Design the weatherproof outside of a post insulator that carries a live 24 kV contact above an earthed beam.

- The post is 297 mm long. Its core is a 30 mm glass-epoxy rod with a steel fitting crimped on each end, 38 mm across and 52 mm long.
- The upper fitting ends in a flange, 54 mm across and 21 mm thick. A copper pad is bolted on its top face, which must stay clear.
- The lower fitting stands on the beam with its end face.
- Polluted air asks for 25 mm of surface path per kV between the bare metal of both ends: 25 x 24 = 600 mm.
- Water must not reach the rod or the crimped joints.
- The rod bears all the line's pull, and bends a little under it.
- Rain, ice and sun, -40 to +40 °C.
- 1,800 a year, three per breaker.

Only 287 mm lie between the bare metal at the two ends, and 600 mm of path are wanted, so the surface has to be folded into sheds. There are thirteen, 22.3 mm apart. They bring the path to an estimated 760 mm, which should be measured on the first mouldings.

Wide sheds of 100 mm alternate with narrow ones of 84 mm. That leaves about 42 mm between neighbouring wide rims, which water and ice can't bridge easily.

The material is silicone, which repels water even when dirty and follows the rod as it bends. It is injected over the rod with both fittings already crimped on, as one piece without a seam between sheds and trunk. The trunk is 50 mm thick, so 10 mm cover the rod and 6 mm the fittings. Cover alone doesn't keep water out: without a bond it creeps in between silicone and steel, and on along the rod. So rod and fittings are cleaned and coated with a primer for silicone before moulding, and the bond seals both joints in.

At the top the last shed wraps the flange and ends 2 mm below the pad's seat. At the bottom 8 mm of the fitting stay bare.

The model, in build123d:

```python
"""Post skin. The top shed covers the head up to the face that carries the pad."""

from math import acos, radians, sin, tan
from build123d import *

SKIN = 3
POST_L = 297
POST_R = 25
POST_CORE_D = 30
POST_SHEDS = [(15 + 22.3 * k, 42 if k % 2 else 50) for k in range(13)]
FITTING_R = 19
FITTING_L = 52
HEAD_R = 27
HEAD_T = 21
CUT = Mode.SUBTRACT
FLIP = Rot(180, 0, 0)


def outline(corners):
    """A face through corners (x, y) or (x, y, radius)."""
    edges, ends = [], []
    for before, here, after in zip([corners[-1], *corners], corners, [*corners[1:], corners[0]]):
        p = Vector(here[:2])
        if len(here) < 3:
            ends.append((p, p))
            continue
        a, b = (Vector(before[:2]) - p).normalized(), (Vector(after[:2]) - p).normalized()
        half = acos(a.dot(b)) / 2
        ends.append((p + a * (here[2] / tan(half)), p + b * (here[2] / tan(half))))
        edges.append(Edge.make_three_point_arc(ends[-1][0], p + (a + b).normalized() * (here[2] / sin(half) - here[2]), ends[-1][1]))
    edges += [Edge.make_line(a[1], b[0]) for a, b in zip(ends, [*ends[1:], ends[0]]) if (a[1] - b[0]).length > 1e-6]
    return Face(Wire(edges))


def turn(profile, mode=Mode.ADD, place=Location()):
    """Revolves corners (r, z) or (r, z, radius) about z."""
    revolve(place * (Plane.XZ * outline(profile)), Axis.Z.located(place), mode=mode)


def sheds(rows, core, pitch=12, tip=1.2, root=2):
    """Corners of sheds (height, radius), upwards. core gives the trunk's radius at a height; pitch is the fall of the top face."""
    corners = []
    for z, r in rows:
        top = z + tip + (r - core(z)) * tan(radians(pitch))
        corners += [(core(z), z - tip, root), (r, z - tip, 0.9 * tip), (r, z + tip, 0.9 * tip), (core(top), top, root)]
    return corners


HEAD_PROFILE = [(0, 0), (HEAD_R, 0, 1), (HEAD_R, HEAD_T, 3), (0, HEAD_T)]


def sheath(length, bare, fitting_r, fitting_l, core_r, r, rows, pitch):
    """Silicone sheds over a rod and its two crimped fittings, which stay bare at their ends."""
    with BuildPart() as skin:
        turn([(fitting_r, bare), (r, bare, 1), *sheds(rows, lambda z: r, pitch, root=1.5), (r, length - bare, 1), (fitting_r, length - bare),
              (fitting_r, length - fitting_l, 2), (core_r, length - fitting_l), (core_r, fitting_l), (fitting_r, fitting_l, 2)])
    return skin.part


(*rows, (z, r)), under = POST_SHEDS, POST_L - HEAD_T - SKIN
with BuildPart() as skin:
    add(sheath(POST_L, 8, FITTING_R, FITTING_L, POST_CORE_D / 2, POST_R, rows, 12))
    turn([(FITTING_R, under), (HEAD_R + SKIN, under, 4), (HEAD_R + SKIN, z - 1.5, 1.5), (r, z - 1.5, 1.3), (r, z + 1.5, 1.3), (HEAD_R, POST_L - 2), (FITTING_R, POST_L - 2)])
    turn(HEAD_PROFILE, CUT, Pos(0, 0, POST_L) * FLIP)

result = skin.part
```
